A camera case has a padded insert built up in layers. Design the upper layer; two identical ones are stacked in each case, so 100,000 a year.

Through both layers go the camera (124 x 38 mm, corners rounded to 10 mm or more) and four accessories: one 60 x 40, two 40 x 40 and one 44 x 34 mm. The accessories are up to 19 mm thick and rest on the layer below. The camera is 31 mm thick and reaches 12 mm further down. Each item must come out with finger and thumb and not touch its neighbour in a knock. All contents together press with up to 15 N.

Datum: centre of the case's outline, y toward the hinge. The clear room is 219.4 x 155.4 mm with corners of 23.7 mm, but a cloth cover on the hinge side reaches in to y = 72 mm.

Two layers must take 19 mm items, so each is 10 mm thick and together they leave 1 mm. The material is closed-cell foam, cut on a steel-rule die. A die cuts straight through, which is all this layer needs.

The outline is 219 x 155 mm with 23.5 mm corners, cut off at y = 71.5 to clear the cloth cover.

The camera's cavity is 126 x 40 mm, with a 52 x 40 mm one beside it. Toward the hinge lie two of 48 x 48 and one of 70 x 48 mm. All corners have a 10 mm radius; the accessories are small enough to fit between them even with square corners.

A 10 mm half-round groove in the middle of each cavity's hinge-side edge lets a finger in. The thumb has only the play opposite, so lifting out the camera is to be tested. Between cavities, grooves included, at least 12 mm of foam remains, and 14.5 mm at the straight outer edges. This keeps items apart and lets the foam come off the die without tearing.

The model, in FreeCAD:

```python
"""Insert. One of the two upper layers, which reach into the lid."""

import FreeCAD as App
import Part
from FreeCAD import Vector

LENGTH = 232
HEIGHT = 168
CORNER = 30
BACKING_H = 6
INSERT_T = 10
INSERT_IN = 6.5
CAVITY_R = 10
CAMERA = (-32, -43, 126, 40)  # x, y, length, width
CAVITIES = [CAMERA, (69, -43, 52, 40), (-71, 23, 48, 48), (-11, 23, 48, 48), (60, 23, 70, 48)]


def rounded_box(x, y, length, width, thickness, radius):
    """A box centred on x, y, with its upright edges rounded."""
    box = Part.makeBox(length, width, thickness, Vector(x - length / 2, y - width / 2, 0))
    upright = [e for e in box.Edges if abs(e.tangentAt(e.FirstParameter).z) > 0.9]
    return box.makeFillet(radius, upright)


def outline(out, thickness):
    """The rim's outline, moved outward."""
    return rounded_box(0, 0, LENGTH + 2 * out, HEIGHT + 2 * out, thickness, CORNER + out)


thickness = INSERT_T
cavities = CAVITIES

layer = outline(-INSERT_IN, thickness)

# cut back by BACKING_H on the hinge side, to clear the cloth cover
layer = layer.cut(
    Part.makeBox(
        LENGTH, HEIGHT, thickness, Vector(-LENGTH / 2, HEIGHT / 2 - INSERT_IN - BACKING_H, 0)
    )
)

for x, y, length, width in cavities:
    cavity = rounded_box(x, y, length, width, thickness, CAVITY_R)
    notch = Part.makeCylinder(CAVITY_R, thickness, Vector(x, y + width / 2, 0))
    layer = layer.cut(cavity).cut(notch)

result = layer.removeSplitter()
Part.show(result)
```
